A gripper plugs into a round coupler on a robot arm, and this part keeps it from being pulled out. The gripper's root is 32 mm across, with a neck of 27 mm between its shoulder and the gripper's face, 6.6 mm long. The coupler has a radial slot 14.6 mm wide that leads to the neck. The slot ends in an outer flat 31 mm from the axis, with two M3 threads 24 mm apart, 3 mm ahead of the shoulder. Picking fruit pulls with 30 N, and the gripper's weight tips it, so count on 50 N at this one catch. It must come off with a small key when the gripper is changed. Damp air, five a year.

With a slot from the side and a shoulder to catch, the latch becomes a T: a tongue that reaches in behind the shoulder, and a head that is screwed to the flat.

The tongue is 14 mm wide and ends 14 mm from the axis. That leaves 0.5 mm to the neck and overlaps the shoulder by up to 2 mm, about 20 mm² in all. At 50 N the pressure is 2.5 MPa. A thickness of 6 mm nearly fills the 6.6 mm neck, yet goes in freely.

It is laser-cut from S235 plate and blackened. Blackening alone would let it rust in damp air, so it is oiled, and oiled again whenever the gripper is changed. Steel suits the thin line of contact, which is pushed in and out many times.

The head is 34 mm wide and 4 mm deep. Two 3.4 mm holes are drilled through it edgewise, along the tongue, with 1.3 mm of steel on either side. Their play lets the latch be pushed against the shoulder while its screws are tightened, so the gripper doesn't rattle.

CAD program (OpenSCAD, mm):

```openscad
// Latch.

$fn = 96;

coupler_flat = 31;
latch_t = 6;
latch_width = 34;
latch_tongue = 14;
latch_screws = 24;
root_neck_d = 27;
clearance = 3.4;  // M3
flange_t = 4;
corner_r = 2;
eps = 0.2;

module latch_outline() {
    tongue_start = root_neck_d / 2 + 0.5;

    // Tongue, running into the flange
    translate([-latch_tongue / 2, tongue_start])
        square([latch_tongue, coupler_flat + flange_t / 2 - tongue_start]);

    // Flange, with its outer corners rounded
    hull() {
        translate([-latch_width / 2, coupler_flat])
            square([latch_width, flange_t - corner_r]);
        for (s = [-1, 1])
            translate([s * (latch_width / 2 - corner_r), coupler_flat + flange_t - corner_r])
                circle(r = corner_r);
    }
}

module latch_holes() {
    for (s = [-1, 1])
        translate([s * latch_screws / 2, coupler_flat - eps, latch_t / 2])
            rotate([-90, 0, 0])
                cylinder(d = clearance, h = flange_t + 2 * eps);
}

module latch() {
    difference() {
        linear_extrude(latch_t) latch_outline();
        latch_holes();
    }
}

latch();
```
